- Lens of a robot's status lamp. People must see its colour from ahead and from the side, without seeing single LEDs.
- It sits in a fascia opening 224 x 20 mm with round ends. The fascia is curved to about R369 in plan and leans back by 1 degree; round the opening it stands 1.5 mm out from the body surface.
- Datum: the body surface at the lamp's centre. The fascia's back lies 3.2 mm behind it, above and below the opening, and is clear of bosses there.
- The LED board is flat, its face 36.6 mm behind the datum.
- A bumper protects whatever stays within 7 mm ahead of the datum.
- Indoor use, occasional knocks from totes.
- Yearly need: 1,000.

The lens must spread light and survive knocks, so it is moulded in diffusing polycarbonate. Its front follows the fascia's curve and stands 3 mm out from the body surface, 1.5 mm out from the fascia round it. That makes it visible from the side and keeps it behind the bumper's line.

The board is flat and the lens is curved, so the distance from the LEDs to the inner face runs from about 37 mm at the centre to 20 mm at the ends. That depth lets neighbouring LEDs blend.

Front and side walls are 2.4 mm. A 2 mm flange behind laps the fascia by about 3 mm above and below the opening. It is bonded there from inside, so only the glue holds it against a push from the front. A knock from above or below loads the glue too, in shear: the bar has 0.2 to 0.5 mm of play before it meets the opening's edge. The bar narrows outward by 0.6 degrees to leave the mould and to slide into the opening.

With sharp inside corners the lens wouldn't be fit for knocks, since polycarbonate cracks from such corners. So they are rounded, to 1.2 mm, half the wall, where the front meets the side walls and to 0.5 mm where the flange meets them outside, which still clears the fascia: behind the opening's edge its back is hollowed out, at least 0.6 mm clear of the bar.

The model, in FreeCAD:

```python
"""Light bar. The origin lies on the floor under the middle of the robot's wheel axle, x points out through the lens and z up; the brief's datum is at (322.6, 0, 144)."""

import math
import FreeCAD as App
import Part
from FreeCAD import Vector

HALF_L = 324
END_R = 370
END_C = END_R - HALF_L  # an end's arc has its centre this far beyond the axle
WALL, LEAN, DRAFT = 3, 1, 0.6  # the fascia's wall, the lean of the body's end, the bar's draft
INSIDE_R, STEP_R = 1.2, 0.5  # inside corners behind the front wall, and at the flange's foot, where the fascia leaves 0.6
WAIST_Z = 64
DECK_Z = 208
BAR_Z = 144
LIGHT_BAR = (224, 20)
BAR_OUT = 3


def tan(degrees):
    return math.tan(math.radians(degrees))


def lean(z):
    return (z - WAIST_Z) * tan(LEAN)


def end_wall(inset):
    """All that lies behind the leaning end of the body, that far in from its surface."""
    radius = END_R - inset
    centre = Vector(-END_C, 0, 0)
    wall = Part.makeCone(radius - lean(0), radius - lean(DECK_Z), DECK_Z, centre, Vector(0, 0, 1))
    wall.rotate(centre, Vector(0, 0, 1), 180)  # seam to the back, away from the bar
    return wall


def plug(y, z, size, x0, x1, draft):
    """A slot, of that size at x0, drawn out to x1; with a positive draft it narrows on its way."""
    less = abs(x1 - x0) * tan(draft)
    profiles = []
    for x, d in ((x0, 0), (x1, less)):
        w, h = size[0] - 2 * d, size[1] - 2 * d
        r = h / 2
        c = w / 2 - r
        p1 = Vector(x, y - c, z - r)
        p2 = Vector(x, y + c, z - r)
        p3 = Vector(x, y + c, z + r)
        p4 = Vector(x, y - c, z + r)
        profiles.append(Part.Wire([
            Part.LineSegment(p1, p2).toShape(),
            Part.Arc(p2, Vector(x, y + c + r, z), p3).toShape(),
            Part.LineSegment(p3, p4).toShape(),
            Part.Arc(p4, Vector(x, y - c - r, z), p1).toShape(),
        ]))
    return Part.makeLoft(profiles, True, True)


def bar_shape(size, grow, draft):
    return plug(0, BAR_Z, (size[0] + 2 * grow, size[1] + 2 * grow), 270, 340, draft)


def light_bar_room():
    pocket = bar_shape(LIGHT_BAR, -2.2, DRAFT).common(end_wall(2.4 - BAR_OUT))
    room = end_wall(WALL + 2.2).fuse(pocket).removeSplitter()
    front = max(room.Faces, key=lambda face: face.CenterOfMass.x)
    return room.makeFillet(INSIDE_R, front.Edges)


bar = bar_shape(LIGHT_BAR, 0.2, DRAFT).common(end_wall(-BAR_OUT))
bar = bar.fuse(bar_shape(LIGHT_BAR, 3.2, 0).common(end_wall(WALL + 0.2))).removeSplitter()  # flange, bonded to the fascia's back
flange = max([f for f in bar.Faces if len(f.Wires) > 1], key=lambda face: face.CenterOfMass.x)  # its front, which the bar passes through
foot = [w for w in flange.Wires if not w.isSame(flange.OuterWire)][0]
bar = bar.makeFillet(STEP_R, foot.Edges)
bar = bar.cut(light_bar_room())

result = bar
Part.show(result)
```
